The swinging jaw of a prosthetic gripper ties steel works to a rubber cushion. Origin on the pivot, y to the tips, z along the axis, mm.

- Steel plates lie on it at z = ±10.75, each held by M3 screws at (26.5, 57.5), (21.3, 22.3) and (19.7, 102.7).
- Fixed hub: radius 20.
- Fixed jaw: at the root of the gap its face stands at x = -10.5, y 26.5 to 45, with a slot 3.6 wide at z = 0 that ends at y = 44.9.
- Ratchet frame, 3 thick at z = 0: rim radius 34 from 37 to 150 degrees. Its 9 wide arm runs along 37 degrees to a 4 x 18 pin at radius 40.5.
- Pull eye, 2 thick: a ring 13 across about (40, 36), partly sunk in the jaw, and a tongue 8 wide with pins of 4 at (23.5, 35) and (32.5, 35).
- Cushion: fills (-4, 45.3), (21.5, 41.7), (22, 61.5), (20.6, 80), (17.2, 96.7), (14.6, 103.8), (-4, 103.8), with 4.8 round keys at (23.2, 49) and (22, 80).
- The tips meet at x = -2, y 103 to 108. A rubber loop, 9.5 wide, inside radius 24 about (-2, 132.5), hooks on 42 degrees off centre.
- 150 N at y = 75; 100 yearly.

Slots from two directions would need a mould with two slides; the keyed recess and the blind holes draw with its halves. At 100 a year I print the jaw in PA12 powder.

It is 21.5 mm thick, to fill the space between the plates. What remains round the cushion is a C: a root, a back and a tip, with the steel plates bridging it. The root is hollowed to 22 mm radius, 2 mm clear of the hub.

The ratchet frame slides into a 3.4 mm slot, and the pin takes the grip's torque: 150 x 75 / 40.5 = 278 N. It bears on 14.6 mm of nylon outside the slot, so 278 / (4 x 14.6) = 4.8 MPa. The eye has its own 2.4 mm slot and two pins.

Six holes, 4 mm by 6.7 mm, take M3 inserts melted in, as the screws come out for service. At the tip a lip stands over the loop's seat and keeps the loop on.

The model, in build123d:

```python
"""Moving jaw."""

import math
from functools import cache
from build123d import *

WASHER_T = 0.5
GRIP_HALF = 10  # half the thickness of the body
GRIP_HUB_R = 20
JAW_PLAY = 0.25  # between each jaw plate and its thrust washer
TIP_X = -2  # the jaws meet here
TIP_FACE = (103, 108)  # from, to; beyond it the tips open in a V
LOOP_CENTRE = (TIP_X, 132.5)
LOOP_R = 24
LOOP_W = 9.5
LOOP_SEAT = 42
LOOP_LIP = 7  # degrees that each lip stands over its seat
PLATE_T = 2
JAW_SCREWS = [(26.5, 57.5), (21.3, 22.3), (19.7, 102.7)]
JAW_BACK = [(25.5, 106.5), (36, 58), (40, 24), (29, 6.5), (15, 4)]
JAW_FACE = [(0, 15), (0, 46), (5.5, 71), (7, 82), (5, 99), (TIP_X, TIP_FACE[0])]
JAW_RIBS = (11, 0.6)  # count, radius
JAW_WINDOWS = [
    [(7, 101), (13, 102), (15, 96.5)], [(8.8, 96.8), (15.5, 92.5), (18, 79.5), (8.8, 93)], [(10, 87), (17.5, 76.5), (19.3, 62), (10, 81.5)],
    [(10, 75), (19, 59.5), (18.5, 51), (7.5, 59)], [(6.3, 57), (18, 48.5), (17.5, 43.5), (4, 45.5)], [(4, 42.5), (17, 40.5), (16, 33), (7.5, 27), (3, 28)]]
CUSHION_SEAT = [(-4, 45.3), (21.5, 41.7), (22, 61.5), (20.6, 80), (17.2, 96.7), (14.6, 103.8), (-4, 103.8)]  # under the jaw plates
CUSHION_KEYS, CUSHION_KEY_R = [(23.2, 49), (22, 80)], 2.4
INSERT_M3 = (4, 5.7, 6.7)  # outside, length, depth of its hole
SECTOR_T = 3
JAW_GUARD = (44.5, 62, 104)  # radius, from, to
SECTOR_RADII = (27.5, 34)
SECTOR_PIN_R = 40.5
SECTOR_START = 37
SECTOR_ARM_W = 9
PRINT_PLAY = 0.3  # round a laser-cut plate in printed nylon
RATCHET_AT = 150
PIN_D, PIN_L = 4, 18
EYE_AT = (40, 36)
EYE_D = 13
EYE_PINS = [(23.5, 35), (32.5, 35)]
EYE_TONGUE = 8


def polar(radius, angle, centre=(0, 0)):
    return (centre[0] + radius * math.cos(math.radians(angle)), centre[1] + radius * math.sin(math.radians(angle)))


def outline(corners, radius=0.0):
    """A face from its corners: (x, y), rounded by `radius`, or (x, y, its own radius)."""
    if sum(a[0] * b[1] - a[1] * b[0] for a, b in zip(corners, [*corners[1:], corners[0]])) < 0:
        corners = corners[::-1]
    points = [Vector(c[0], c[1]) for c in corners]
    turns = []
    for k, (corner, p) in enumerate(zip(corners, points)):
        r = corner[2] if len(corner) > 2 else radius
        u, v = (points[k - 1] - p).normalized(), (points[(k + 1) % len(points)] - p).normalized()
        half = math.acos(u.dot(v)) / 2
        turns.append((p + u * r / math.tan(half), p + (u + v).normalized() * (r / math.sin(half) - r), p + v * r / math.tan(half)) if r else (p,))
    edges = []
    for turn, following in zip(turns, turns[1:] + turns[:1]):
        edges += [Edge.make_three_point_arc(*turn)] if len(turn) > 1 else []
        edges.append(Edge.make_line(turn[-1], following[0]))
    return Face(Wire(edges))


def fan(inner, outer, start, end, centre=(0, 0)):
    """The part of a ring between two angles."""
    arcs = [[polar(r, a, centre) for a in (start, (start + end) / 2, end)] for r in (outer, inner)]
    return Face(Wire([Edge.make_three_point_arc(*arcs[0]), Edge.make_line(arcs[0][2], arcs[1][2]), Edge.make_three_point_arc(*arcs[1][::-1]), Edge.make_line(arcs[1][0], arcs[0][0])]))


def flat_edges(part):
    """The edges of a part's lowest and highest faces."""
    levels = part.faces().filter_by(Plane.XY).group_by(Axis.Z)
    return [edge for face in (*levels[0], *levels[-1]) for edge in face.outer_wire().edges()]


UP = (Align.CENTER, Align.CENTER, Align.MIN)
DOWN = (Align.CENTER, Align.CENTER, Align.MAX)


def jaw_nose(side):
    """From the loop's seat over the lip that keeps it on, and down the V to where the jaws meet."""
    stations = [(LOOP_R + LOOP_W + 0.3, LOOP_SEAT), (LOOP_R - 0.2, LOOP_SEAT), (LOOP_R - 0.2, LOOP_SEAT + LOOP_LIP), (LOOP_R - 2.5, LOOP_SEAT + LOOP_LIP)]
    return [*[polar(r, 270 + side * a, LOOP_CENTRE) for r, a in stations], (TIP_X, TIP_FACE[1])]


def both_faces(places, z):
    """Each place on the upper and on the lower face, with its z pointing outward."""
    return [Pos(*place, side * z) * Rot(90 - 90 * side, 0, 0) for side in (1, -1) for place in places]


def eye_shape():
    (x, y), half = EYE_PINS[0], EYE_TONGUE / 2
    with BuildSketch() as eye:
        with Locations(EYE_AT):
            Circle(EYE_D / 2)
        add(outline([(x - half, y - half, 2), (EYE_AT[0], y - half), (EYE_AT[0], y + half), (x - half, y + half, 2)]))
    return eye.sketch


SECTOR_PIN_AT = polar(SECTOR_PIN_R, SECTOR_START)
JAW_HALF = GRIP_HALF + WASHER_T + JAW_PLAY


@cache
def jaw_blank():
    """The moving jaw and its cushion as one."""
    with BuildPart() as jaw:
        extrude(outline([*jaw_nose(1)[::-1], *JAW_BACK, *JAW_FACE]), JAW_HALF, both=True)
        chamfer([e for e in flat_edges(jaw) if e.length > 15], 1)
        low, high = (Vector(corner) for corner in JAW_FACE[1:3])
        with Locations([low + (high - low) * (k + 0.5) / JAW_RIBS[0] for k in range(JAW_RIBS[0])]):
            Cylinder(JAW_RIBS[1], 2 * JAW_HALF - 3)
        Cylinder(GRIP_HUB_R + 2, 2 * JAW_HALF, mode=Mode.SUBTRACT)
        for window in JAW_WINDOWS:
            extrude(outline(window, 0.8), JAW_HALF, both=True, mode=Mode.SUBTRACT)
        extrude(fan(SECTOR_RADII[1], *JAW_GUARD), SECTOR_T / 2 - 0.2, both=True)  # shields the root of the gap between the two jaws
    return jaw.part


def cushion_seat():
    with BuildSketch() as seat:
        add(outline(CUSHION_SEAT))
        with Locations(CUSHION_KEYS):
            Circle(CUSHION_KEY_R)
    return seat.sketch


def sector_arm(play=0.0):
    with BuildSketch() as arm:
        SlotCenterPoint(polar(SECTOR_PIN_R / 2, SECTOR_START), SECTOR_PIN_AT, SECTOR_ARM_W + 2 * play)
    return arm.sketch


@cache
def make_moving_jaw():
    blank, seat, arm, pocket = jaw_blank(), cushion_seat(), sector_arm(PRINT_PLAY), offset(eye_shape(), PRINT_PLAY)
    with BuildPart() as jaw:
        add(blank)
        extrude(seat, JAW_HALF, both=True, mode=Mode.SUBTRACT)
        with BuildSketch():  # the sector slides into this slot
            add([fan(GRIP_HUB_R, SECTOR_RADII[1] + PRINT_PLAY, SECTOR_START, RATCHET_AT), arm])
        extrude(amount=SECTOR_T / 2 + 0.2, both=True, mode=Mode.SUBTRACT)
        with Locations(both_faces(JAW_SCREWS, JAW_HALF)):
            Cylinder(INSERT_M3[0] / 2, INSERT_M3[2], align=DOWN, mode=Mode.SUBTRACT)
        extrude(pocket, PLATE_T / 2 + 0.2, both=True, mode=Mode.SUBTRACT)
        with Locations([(*place, -JAW_HALF) for place in (SECTOR_PIN_AT, *EYE_PINS)]):
            Cylinder(PIN_D / 2, PIN_L + 1, align=UP, mode=Mode.SUBTRACT)
    return jaw.part


result = make_moving_jaw()
```
